- Closes a service hatch in the sloping back of a granulator's hopper. Behind it run power and control cables, so it may come off only with a tool.
- Datum: the hatch's middle, x across the machine, y up the slope.
- Opening: 366 x 534 in 2 mm sheet.
- Eight M4 nuts are pressed into that sheet, at x ±192 and y ±85 and ±255.
- The hopper's outer sides are at x ±203. Two cable glands below the hatch reach up to y −284. The slope ends in a bend at y 298.
- No load but its own weight and the machine's shaking. Indoors, dusty.
- 200 a year; opened only for wiring work.

Nothing presses on this cover, so it is a flat sheet of 1.5 mm DC01, laser cut and painted, without folds.

It measures 402 x 556. That overlaps the opening by 18 at each side, where the screws are, and by 11 at top and bottom. It ends 2 mm inside the hopper's sides, so no edge sticks out to catch a sleeve, and it stays 6 above the glands. The corners are rounded by 6, for whoever holds the loose sheet.

The eight holes are 5.5 for M4 screws. The nuts are pressed into a large welded sheet and won't all sit true; 0.75 of play round each screw takes that up, and an 8 mm screw head still covers the hole. With screws 170 apart the long edges lie close and don't rattle.

CAD program (build123d, mm):

```python
"""Hatch cover."""

from math import acos, sin, tan
from build123d import *

CLEAR = {4: 4.5, 5: 5.5, 6: 6.6, 8: 9, 10: 11, 12: 13.5, 14: 15.5}
HATCH_COVER = (402, 556)
HATCH_T = 1.5
HATCH_SCREWS = [(x, y) for x in (-192, 192) for y in (-255, -85, 85, 255)]


def rounded_corners(points):
    """For each corner (u, v) or (u, v, radius), its point or the three points of its arc."""
    corners, arcs = [Vector(*p[:2]) for p in points], []
    for k, (point, here) in enumerate(zip(points, corners)):
        radius = point[2] if len(point) > 2 else 0
        if not radius:
            arcs.append([here])
            continue
        back, on = (corners[k - 1] - here).normalized(), (corners[(k + 1) % len(points)] - here).normalized()
        half = acos(back.dot(on)) / 2
        leg = radius / tan(half)
        arcs.append([here + back * leg, here + (back + on).normalized() * (radius / sin(half) - radius), here + on * leg])
    return arcs


def outline(points):
    """A face from corners (u, v) or (u, v, radius)."""
    arcs, edges = rounded_corners(points), []
    for arc, following in zip(arcs, arcs[1:] + arcs[:1]):
        if len(arc) == 3:
            edges.append(Edge.make_three_point_arc(*arc))
        if (following[0] - arc[-1]).length > 1e-6:
            edges.append(Edge.make_line(arc[-1], following[0]))
    return Face(Wire(edges))


def rect(u0, u1, v0, v1, radius=0):
    return outline([(u0, v0, radius), (u1, v0, radius), (u1, v1, radius), (u0, v1, radius)])


def window(centre, size, radius=0):
    return rect(centre[0] - size[0] / 2, centre[0] + size[0] / 2, centre[1] - size[1] / 2, centre[1] + size[1] / 2, radius)


def discs(d, *centres):
    return [Pos(*c) * Face(Wire.make_circle(d / 2)) for c in centres or [(0, 0)]]


def pad(axis, sketch, start, end, mode=Mode.ADD, frame=Location()):
    """Extrudes a sketch along an axis; it is drawn in (y, z) for X, (x, z) for Y and (x, y) for Z."""
    plane, way = {"X": (Plane.YZ, 1), "Y": (Plane.XZ, -1), "Z": (Plane.XY, 1)}[axis]
    plane = Plane(frame * plane.offset(way * start).location)
    faces = sketch if isinstance(sketch, list) else [sketch]
    extrude([plane.location * face for face in faces], amount=way * (end - start), dir=plane.z_dir, mode=mode)


def cut(axis, sketch, start, end, frame=Location()):
    pad(axis, sketch, start, end, Mode.SUBTRACT, frame)


with BuildPart() as p:
    pad("Z", window((0, 0), HATCH_COVER, 6), 0, HATCH_T)
    cut("Z", discs(CLEAR[5], *HATCH_SCREWS), 0, HATCH_T)

result = p.part
```
